The back of an air cylinder has to be closed so that a workshop can reopen it with pliers. Your datum is the step in the bore, with z pointing into the cylinder.

Behind the step the bore is 41.3 mm, and a retaining ring sits 2.05 mm back from it. Ahead of the step it is 39.3 mm, where a 36 x 2 mm O-ring seals. The air way opens there, from z 5.05 to 8.55, and must stay clear. The honed bore starts at z 11.8.

The piston's rear face normally stops at z 12. If a user sets the outside stops wrongly, it comes further. Its rear seal lip sits 2.9 mm ahead of that face and must never leave the honed bore. Pressure is 7 bar, about 850 N on the closure. Make it for 600 cylinders a year.

Two jobs: hold 850 N, and catch a piston that comes too far.

A flange 41.1 mm across and 2.05 mm thick fits between step and ring. The 39.2 mm land ahead of it centres the plug. Its O-ring groove, 36.1 mm at the floor and 2.6 mm wide, squeezes the 2 mm cord by a fifth. The land is 5 mm long, so it ends before the air way.

A nose reaches to z 11, which leaves the piston 1 mm in normal use. If the piston does touch it, the seal lip is at z 13.9, still 2.1 mm inside the honed bore. With no nose the piston could run on to the land, and the lip would drop out at z 7.9. The nose is 28 mm across, so air has 5.65 mm all round it; its end is dished 20 x 5 mm.

All of it is round, so it is turned from 6061 bar, parted off and faced.

CAD program (build123d, mm):

```python
"""Rear plug. Closes the rear of the cylinder; its nose keeps the piston's rear seal in the honed bore if the outside stops are set wrongly.

z = 0 lies on the step in the bore, but z points out of the cylinder here, against the brief's: the nose ends at z = -11.
"""

from build123d import *

EDGE_BREAK = 0.3
SEAT_D, SEAT_DEPTH = 41.3, 7.6  # takes the plug's flange, and ends short of the air way
CAP_BORE = 39.3
RING_GROOVE_W = 1.75
RING_MARGIN = 3.8
FLANGE_D, FLANGE_T = SEAT_D - 0.2, SEAT_DEPTH - RING_MARGIN - RING_GROOVE_W
CAP_LAND_D, CAP_LAND_L = CAP_BORE - 0.1, 5  # centres the cap and carries its O-ring
CAP_GROOVE_D = 36.1
CAP_GROOVE_W = 2.6
NOSE_D = 28  # air passes round it
PLUG_NOSE_L = 11
PLUG_DISH_D = 20
PLUG_DISH_DEPTH = 5
CAP_GROOVE_Z = -(CAP_LAND_L + CAP_GROOVE_W) / 2
ABOVE = (Align.CENTER, Align.CENTER, Align.MIN)
BELOW = (Align.CENTER, Align.CENTER, Align.MAX)


def half_section(corners):
    """Sketch of a round shape, from its (diameter, z) corners."""
    with BuildSketch(Plane.XZ) as section:
        with BuildLine():
            Polyline(*[(d / 2, z) for d, z in corners], close=True)
        make_face()
    return section.sketch


def ring_section(inner, outer, z, width):
    return half_section([(inner, z), (outer, z), (outer, z + width), (inner, z + width)])


def cap_flange():
    """The plug's flange and its sealed land; z = 0 lies on the step in the bore."""
    with BuildPart() as flange:
        Cylinder(FLANGE_D / 2, FLANGE_T, align=ABOVE)
        Cylinder(CAP_LAND_D / 2, CAP_LAND_L, align=BELOW)
        rims = flange.edges().filter_by(GeomType.CIRCLE).group_by(Axis.Z)
        chamfer(rims[0] + rims[-1], EDGE_BREAK)
        revolve(ring_section(CAP_GROOVE_D, FLANGE_D, CAP_GROOVE_Z, CAP_GROOVE_W), Axis.Z, mode=Mode.SUBTRACT)
    return flange.part


with BuildPart() as plug:
    add(cap_flange())
    Cylinder(NOSE_D / 2, PLUG_NOSE_L, align=BELOW)
    chamfer(plug.edges().filter_by(GeomType.CIRCLE).group_by(Axis.Z)[0], EDGE_BREAK)
    with Locations((0, 0, -PLUG_NOSE_L)):
        Cylinder(PLUG_DISH_D / 2, PLUG_DISH_DEPTH, align=ABOVE, mode=Mode.SUBTRACT)

result = plug.part
```
